This part carries a live neutral bar beside the earthed left rail of a panelboard. Sizes are in mm from the middle line of the rail's face, level with the bar's middle; x is outward, y up, z forward.

- Rail: 22 wide, with 10-32 fixings at y ±60, heads 11.5 wide. At y 80 it has a hole for a bonding kit, whose strap needs an opening 11 wide and 20 long. The box's back is at z -24.
- Bar: 10 wide, 25 deep, 186 long, centred at x 15.9, its back at z 8.5, with a 4.6 mm screw hole at y 47.6.
- A strap 38 wide runs inward from the bar, centred at y 10.5, its back at z 5.5. It has a slot of 15 x 4 at x 0.9, y 2, and may carry a lug at x -25.6.
- Neutral to earth: 12.7 through air, 25.4 over surfaces.
- A box stud at y -99.8 needs 21 free for a socket.
- Above, a plastic pedestal begins at y 96.7. The foot of the earthed bracket on it begins at y 98.5 and reaches out to x 8.2, at z 12 to 14.
- Screwdrivers press on the bar's terminals from the front.
- Wiring space begins at x 36.
- It lifts out forward. 20,000 a year.

The bar begins right at the rail's outer edge, so the support is a saddle over the rail with a ledge beside it, moulded in flame-retardant PC without slides. Two screws into the rail hold it, and it comes off forward.

- **Posts.** Two tapered posts lift the bar to z 8.5. They are hollow behind, but 2.5 mm of plastic under each pilot hole parts the bar's screw from the rail. A rest behind the bar's upper end takes a screwdriver's push.
- **Shield.** The bar would lie only about 7 mm from the earthed screw heads, against the 12.7 asked. A wall 2.7 mm thick stands between them, up to z 48 below the strap and 36 above.
- **Stud.** The lower shield curves round a 21 mm socket space. The bar's corner almost touches it there, so a rib 4 mm high on the outside of the lower end wall lengthens the surface path.
- **Strap.** The rim of a cup bears it at z 5.5, also under the lug. A key of 14 x 3 mm fits its slot.

The model, in CadQuery:

```python
"""Left neutral support. It is drawn as the right one, with X outward, and mirrored at the end: in the result outward is -X."""

from math import radians, tan
import cadquery as cq

INCH = 25.4
UNF10_CLEAR = 5.3
TAPPING_PILOT = 3.5
SIDES = (-1, 1)
MOUNT_WIDTH, MOUNT_HEIGHT, MOUNT_HOLE = 265.2, 685.8, 12.5
RAIL_LENGTH, RAIL_WIDTH, RAIL_DEPTH = 712, 22, 24
RAIL_X, RAIL_MID = MOUNT_WIDTH / 2, RAIL_LENGTH / 2
WALL, FLOOR, RIB = 2.5, 3, 1.9
ROOT_RADIUS, INSIDE_RADIUS = 0.6, 1
DRAFT, DEEP_DRAFT = 0.6, 1
SEAM = 0.2
AIR_GAP = 1.5  # breaks a creepage path; UL 67 counts gaps up to 0.33 as closed
RAIL_FLANK = RAIL_WIDTH / 2 + SEAM
FIN_CORNER = 5
NEUTRAL_X, NEUTRAL_LEVEL, NEUTRAL_BACK = 148.5, 116, 32.5
NEUTRAL_WIDTH = 10
GROUP_PITCH = 31.75
POST_Y = 1.5 * GROUP_PITCH
STRAP_WIDTH, STRAP_T = 38, 3
STRAP_OFFSET = 10.5
SUPPORT_LENGTH, SUPPORT_Y, SUPPORT_OUT, SUPPORT_DROP = 194, -1, 152, 22
SUPPORT_END_T, SUPPORT_END_OUT = 2, 150
SUPPORT_TOP_WALL, SUPPORT_BOTTOM_WALL = 42, 63
SHIELD_T, SHIELD_HEIGHTS = 2.7, (48, 36)
STUD_ROOM, SOCKET_ROOM, NICHE_T = 28, 21, 2.1  # for flange nuts of 1/4 to 3/8 inch
STUD_LEVEL = RAIL_MID - MOUNT_HEIGHT / 2 + (MOUNT_HOLE - INCH / 4) / 2  # the thinnest stud, with the rail hanging on it
CREEP_RIB_X, CREEP_RIB_T, CREEP_RIB_HEIGHT = 146, 1.2, 4
LUG_SEAT_IN, LUG_SEAT_WIDTH, LUG_SEAT_T = 92.5, 36, 2.2
REST_Y, REST_LENGTH = 75, 8
POST_D, POST_TOP_D = 12.4, 8.4
POST_CORE, POST_CORE_TOP, POST_CORE_DRAFT = 7, -7, 3
KEY_X, KEY_Y, KEY_TOP = 133.5, 2, 11
KEY_LENGTH, KEY_WIDTH = 14, 3
SUPPORT_SCREW_Y = 60
BONDING_Y, BONDING_WINDOW = 80, (11, 20, 2)  # width, length, corner


def lean(height, draft=DRAFT):
    """How far a drafted face moves over that height."""
    return height * tan(radians(draft))


def lengthwise(points, y0=-SUPPORT_LENGTH, y1=SUPPORT_LENGTH):
    """Extrudes a section (x, z) from y0 to y1."""
    return cq.Workplane("XZ", origin=(0, y0, 0)).polyline(points).close().extrude(y0 - y1)


def crosswise(points, x0, x1):
    """Extrudes a section (y, z) from x0 to x1."""
    return cq.Workplane("YZ", origin=(x0, 0, 0)).polyline(points).close().extrude(x1 - x0)


def wedge(x0, x1, y0, y1, root, tip, draft=DRAFT):
    """A drafted block that stands on a rectangle at the height root and ends at tip."""
    width, length, height = x1 - x0, y1 - y0, abs(tip - root)
    step = lean(height, draft)
    return (
        cq.Workplane("XY")
        .wedge(width, height, length, step, step, width - step, length - step)
        .rotate((0, 0, 0), (1, 0, 0), 90 if tip > root else -90)
        .translate(((x0 + x1) / 2, (y0 + y1) / 2, (root + tip) / 2))
    )


def fin(x0, x1, y0, y1, root, tip):
    """A tall barrier along Y, with its front corners rounded."""
    return wedge(x0, x1, y0, y1, root, tip, DEEP_DRAFT).edges("|X and >Z").fillet(FIN_CORNER)


def pocket(x0, x1, y0, y1, mouth, floor, corner=INSIDE_RADIUS):
    """The core of a drafted pocket with rounded corners."""
    return (
        wedge(x0, x1, y0, y1, mouth, floor)
        .edges("not #Z").fillet(corner)
        .edges("<Z").fillet(ROOT_RADIUS)
    )


def is_upright(edge):
    return abs(edge.tangentAt(0.5).z) > 0.99


def fillet_inside_corners(body, radius, chosen):
    """Rounds those of the chosen edges at which two faces meet in a sharp inside corner."""
    solid = body.solids().val()
    corners = []
    for edge in solid.Edges():
        middle = edge.positionAt(0.5)
        if not chosen(edge, middle):
            continue
        faces = edge.ancestors(solid, "Face").Faces()
        first, second = faces[0].normalAt(middle), faces[-1].normalAt(middle)
        # Across an inside corner, a step along one normal and against the other stays in the material
        if first.dot(second) < 0.7 and solid.isInside(middle + (first - second) * 0.01):
            corners.append(edge)
    return body.newObject(corners).fillet(radius)


def cones(places, diameter, top_diameter, bottom, top):
    """Upright cones between two heights."""
    cone = cq.Solid.makeCone(diameter / 2, top_diameter / 2, top - bottom)
    return (
        cq.Workplane("XY", origin=(0, 0, bottom))
        .pushPoints(places)
        .eachpoint(lambda place: cone.moved(place), True)
    )


def cored_holes(places, diameter, floor, mouth):
    """Cores of moulded holes, which widen from the diameter at their floor."""
    return cones(places, diameter, diameter + 2 * lean(mouth - floor), floor, mouth)


POSTS = [(NEUTRAL_X - RAIL_X, s * POST_Y) for s in SIDES]


def support_end(side, height):
    """Where an end of a neutral support lies at that height: its end walls lean outward."""
    return SUPPORT_Y + side * (SUPPORT_LENGTH / 2 + lean(SUPPORT_DROP + height, DEEP_DRAFT))


def support_length():
    """The room between the outer faces of the end walls, in (y, z)."""
    return [(support_end(s, z), z) for s in SIDES for z in (SUPPORT_BOTTOM_WALL, -SUPPORT_DROP)[::s]]


def post_core(x, y):
    """The hollow in a post of a neutral support, open to the back and toward the rail."""
    height = SUPPORT_DROP + POST_CORE_TOP
    top_width = POST_CORE - 2 * lean(height, POST_CORE_DRAFT)
    return (
        cq.Workplane("XY", origin=(x - POST_CORE / 2, y, -SUPPORT_DROP))
        .slot2D(2 * POST_CORE, POST_CORE)
        .workplane(offset=height)
        .slot2D(POST_CORE + top_width, top_width)
        .loft(ruled=True)
        .edges(">Z").fillet(INSIDE_RADIUS)
    )


def creepage_rib():
    """The corner of the bar may touch the shield where it curves round the stud. A rib under the lower end wall
    keeps over 25.4 of creepage from there to rail and nut (UL 67)"""
    x, back, front = CREEP_RIB_X - RAIL_X, -SUPPORT_DROP, SUPPORT_BOTTOM_WALL
    blade = lengthwise([(x + s * (CREEP_RIB_T / 2 + lean(z - back)), z) for s in SIDES for z in (back, front)[::s]], -SUPPORT_LENGTH, 0)
    room = crosswise([(support_end(-1, z) - proud, z) for proud, z in ((0, back), (0, front), (CREEP_RIB_HEIGHT, front), (CREEP_RIB_HEIGHT, back))],
                     x - WALL, x + WALL)
    return blade.intersect(room)


def make_right_neutral_support():
    """A saddle on the rail that carries a neutral bar on two posts and a rest, clear of the walls round it.
    Origin: level with the middle of the bar, on the middle line of the rail's face."""
    bar, out, wall_out, key = (x - RAIL_X for x in (NEUTRAL_X, SUPPORT_OUT, SUPPORT_END_OUT, KEY_X))
    slant, ledge, seat = lean(SUPPORT_DROP), WALL - SUPPORT_DROP, NEUTRAL_BACK - RAIL_DEPTH
    flank, shield = RAIL_FLANK + WALL, bar - NEUTRAL_WIDTH / 2 - AIR_GAP
    cup_in, stud = LUG_SEAT_IN - RAIL_X, [(0, STUD_LEVEL - NEUTRAL_LEVEL)]
    cup_low, cup_high = (STRAP_OFFSET + s * LUG_SEAT_WIDTH / 2 for s in SIDES)

    # Saddle, and the ledge behind the bar
    support = (
        lengthwise([(-flank - slant, -SUPPORT_DROP), (out, -SUPPORT_DROP), (out, ledge), (flank + slant, ledge),
                    (flank, WALL), (-flank, WALL)])
        .edges("|Y").edges(cq.selectors.NearestToPointSelector((flank + slant, 0, ledge))).fillet(INSIDE_RADIUS)
        .edges("|Y and >Z").fillet(WALL)
    )

    # End walls
    for s, height, wall_in in ((1, SUPPORT_TOP_WALL, WALL - RAIL_FLANK), (-1, SUPPORT_BOTTOM_WALL, shield - SHIELD_T)):
        wall = lengthwise([(wall_in, ledge), (out, ledge), (wall_out, height),
                           (wall_in + lean(height - WALL, DEEP_DRAFT), height), (wall_in, WALL)])
        room = crosswise([(support_end(s, z) - s * inset, z) for inset, z in ((0, ledge), (0, height), (SUPPORT_END_T, height), (SUPPORT_END_T, ledge))],
                         -out, out)
        support = support.union(wall.intersect(room))

    # Below and above the strap a shield stops the wire ends and parts the bar from the earthed screws.
    for s, height in zip(SIDES, SHIELD_HEIGHTS):
        ends = sorted((STRAP_OFFSET + s * (STRAP_WIDTH / 2 + WALL), s * SUPPORT_LENGTH))
        support = support.union(fin(shield - SHIELD_T, shield, *ends, WALL, height))

    # The lower shield curves round the nut on the box's stud
    niche_d = SOCKET_ROOM + 2 * NICHE_T
    niche = cones(stud, niche_d, niche_d - 2 * lean(SHIELD_HEIGHTS[0]), 0, SHIELD_HEIGHTS[0])
    support = support.union(niche.intersect(crosswise(support_length(), shield - SHIELD_T / 2, out)))
    support = support.intersect(crosswise(support_length(), -out, out))
    support = support.union(creepage_rib())
    support = fillet_inside_corners(support, INSIDE_RADIUS, lambda edge, middle: is_upright(edge) and middle.z > WALL)
    support = fillet_inside_corners(support, ROOT_RADIUS, lambda edge, middle: middle.z < FLOOR)

    support = support.union(cones(POSTS, POST_D, POST_TOP_D, -SUPPORT_DROP, seat))
    support = fillet_inside_corners(support, ROOT_RADIUS, lambda edge, middle: abs(abs(middle.y) - POST_Y) < POST_D)

    # The rim of a cup bears the neutral strap, under the lug and across the saddle
    cup = wedge(cup_in, key + KEY_LENGTH / 2, cup_low, cup_high, -SUPPORT_DROP, seat - STRAP_T).cut(
        pocket(cup_in + LUG_SEAT_T, out, cup_low + LUG_SEAT_T, cup_high - LUG_SEAT_T, seat - STRAP_T, ledge)
    )
    support = support.union(cup)

    # The channel for the rail; at the lower end saddle and walls leave room for the stud's nut and its socket
    channel = (
        lengthwise([(-RAIL_FLANK - slant, -SUPPORT_DROP), (-RAIL_FLANK, 0), (RAIL_FLANK, 0), (RAIL_FLANK + slant, -SUPPORT_DROP)])
        .edges("|Y and >Z").fillet(INSIDE_RADIUS)
    )
    support = (
        support.cut(channel)
        .cut(wedge(-out, shield - SHIELD_T - INSIDE_RADIUS, -SUPPORT_LENGTH, STUD_ROOM - SUPPORT_LENGTH / 2, WALL, -SUPPORT_DROP))
        .cut(cored_holes(stud, SOCKET_ROOM, -WALL, SUPPORT_BOTTOM_WALL))
    )

    # The posts are cored from behind; a floor under each pilot hole parts the live screw from the rail
    for x, y in POSTS:
        support = support.cut(post_core(x, y))
    support = support.cut(cored_holes(POSTS, TAPPING_PILOT, POST_CORE_TOP + WALL, seat))
    screws = (
        cq.Workplane("XY")
        .pushPoints([(0, s * SUPPORT_SCREW_Y) for s in SIDES])
        .circle(UNF10_CLEAR / 2)
        .extrude(SUPPORT_BOTTOM_WALL, both=True)
    )
    support = support.cut(screws)

    # At a service entrance the strap of a bonding kit reaches the rail through a window
    width, length, corner = BONDING_WINDOW
    window = cq.Workplane("XY", origin=(0, BONDING_Y, 0)).rect(width, length).extrude(WALL).edges("|Z").fillet(corner)
    support = support.cut(window)

    # A key locates the neutral strap.
    support = support.union(
        wedge(key - KEY_LENGTH / 2, key + KEY_LENGTH / 2, KEY_Y - KEY_WIDTH / 2, KEY_Y + KEY_WIDTH / 2, WALL, KEY_TOP)
    )

    # A rest behind the bar's upper end takes the push of a screwdriver
    support = support.union(
        wedge(shield + AIR_GAP, shield + AIR_GAP + RIB, REST_Y - REST_LENGTH / 2, REST_Y + REST_LENGTH / 2, 0, seat)
    )
    return fillet_inside_corners(support, ROOT_RADIUS, lambda edge, middle: middle.z < SUPPORT_TOP_WALL)


piece = make_right_neutral_support()

result = piece.mirror("YZ")
```
